Under the main switch on a machine's control plate we need a label that says what the handle does. The handle's square base is 88 mm wide; take the middle of its lower edge as datum. A push-button's rim begins 49 mm to the right, and the breaker's opening starts 71 mm below. The label lies on the outside of a 6 mm polypropylene plate, to which adhesives hold badly. It carries no load, is wiped with a damp cloth, and must stay readable for the machine's life. Thirty machines a year, one label each.

Stickers peel off polypropylene, so this is a screwed plate. I cut it by laser from 1.5 mm ABS engraving sheet: lettering cut into the sheet doesn't wipe off, and no tool is needed for 30 pieces.

It is 78 x 25 mm, centred under the handle and 1 mm below its base, so nobody takes it for the breaker's label. That leaves 10 mm to the push-button's rim and 45 mm to the breaker's opening.

Two 3.2 mm holes for M3 screws lie 5 mm from the ends, on the middle line. Screw heads of 5.6 mm then leave about 62 mm between them for the text. A blank plate wouldn't say what the handle does, so MAIN SWITCH is engraved in the middle, 0.2 mm deep through the sheet's top colour, in plain capitals 5 mm high; that takes about 47 mm and fits between the heads. The corners are rounded to 1 mm so that a cloth doesn't catch.

The part in FreeCAD (millimetres):

```python
"""Disconnect legend, about its middle, which lies 13.5 below the middle of the handle base's lower edge; its back is on z = 0.

The box gives left, right, bottom and top on the machine's face, where that datum is at (-168, 1777).
"""

import FreeCAD as App
import Part
from FreeCAD import Vector

DISCONNECT_LEGEND = (-207, -129, 1751, 1776)
LEGEND_T = 1.5
ENGRAVING, LETTER_H, LETTER_GAP = 0.2, 5, 1  # the engraving goes through the sheet's top colour
LETTERS = {  # the outlines of each capital, from its lower left corner
    " ": [],
    "A": [[(0, 0), (0.8, 0), (2.2, 3.9), (3.6, 0), (4.4, 0), (2.6, 5), (1.8, 5)], [(1, 1.1), (3.4, 1.1), (3.4, 1.9), (1, 1.9)]],
    "C": [[(0.6, 0), (3.4, 0), (4, 0.6), (4, 1.5), (3.2, 1.5), (3.2, 0.8), (0.8, 0.8), (0.8, 4.2),
           (3.2, 4.2), (3.2, 3.5), (4, 3.5), (4, 4.4), (3.4, 5), (0.6, 5), (0, 4.4), (0, 0.6)]],
    "H": [[(0, 0), (0.8, 0), (0.8, 2.1), (3.2, 2.1), (3.2, 0), (4, 0), (4, 5), (3.2, 5), (3.2, 2.9), (0.8, 2.9), (0.8, 5), (0, 5)]],
    "I": [[(0, 0), (0.8, 0), (0.8, 5), (0, 5)]],
    "M": [[(0, 0), (0.8, 0), (0.8, 3.6), (2.4, 1.2), (4, 3.6), (4, 0), (4.8, 0), (4.8, 5), (4, 5), (2.4, 2.6), (0.8, 5), (0, 5)]],
    "N": [[(0, 0), (0.8, 0), (0.8, 3.6), (3.2, 0), (4, 0), (4, 5), (3.2, 5), (3.2, 1.4), (0.8, 5), (0, 5)]],
    "S": [[(0, 1.5), (0, 0.6), (0.6, 0), (3.4, 0), (4, 0.6), (4, 2.3), (3.4, 2.9), (0.8, 2.9), (0.8, 4.2), (3.2, 4.2), (3.2, 3.5),
           (4, 3.5), (4, 4.4), (3.4, 5), (0.6, 5), (0, 4.4), (0, 2.7), (0.6, 2.1), (3.2, 2.1), (3.2, 0.8), (0.8, 0.8), (0.8, 1.5)]],
    "T": [[(1.6, 0), (2.4, 0), (2.4, 4.2), (4, 4.2), (4, 5), (0, 5), (0, 4.2), (1.6, 4.2)]],
    "W": [[(0, 0), (0.8, 0), (2.4, 2.4), (4, 0), (4.8, 0), (4.8, 5), (4, 5), (4, 1.4), (2.4, 3.8), (0.8, 1.4), (0.8, 5), (0, 5)]]}


def size(box):
    return box[1] - box[0], box[3] - box[2]


def plate(box, t, r, hole, points):
    """A rectangular plate about its middle, with one size of hole."""
    length, width = size(box)
    part = Part.makeBox(length, width, t, Vector(-length / 2, -width / 2, 0))
    corners = [e for e in part.Edges if e.BoundBox.ZLength > t / 2]
    part = part.makeFillet(r, corners)
    for x, y in points:
        part = part.cut(Part.makeCylinder(hole / 2, t + 2, Vector(x, y, -1)))
    return part


def legend_screws(box):
    """The screw points, from the middle of the legend."""
    x = size(box)[0] / 2 - 5
    return [(-x, 0), (x, 0)]


def letter_width(letter):
    """A space has no outline, and is 1 wide."""
    return max((x for outline in LETTERS[letter] for x, _ in outline), default=1)


def engraved(part, text, t):
    """Cuts the text into the front of a plate of thickness t, about its middle."""
    left = -(sum(letter_width(letter) for letter in text) + LETTER_GAP * (len(text) - 1)) / 2
    for letter in text:
        for outline in LETTERS[letter]:
            points = [Vector(left + x, y - LETTER_H / 2, t - ENGRAVING) for x, y in outline + outline[:1]]
            part = part.cut(Part.Face(Part.makePolygon(points)).extrude(Vector(0, 0, 2 * ENGRAVING)))
        left += letter_width(letter) + LETTER_GAP
    return part


box = DISCONNECT_LEGEND

result = engraved(plate(box, LEGEND_T, 1, 3.2, legend_screws(box)), "MAIN SWITCH", LEGEND_T)
Part.show(result)
```
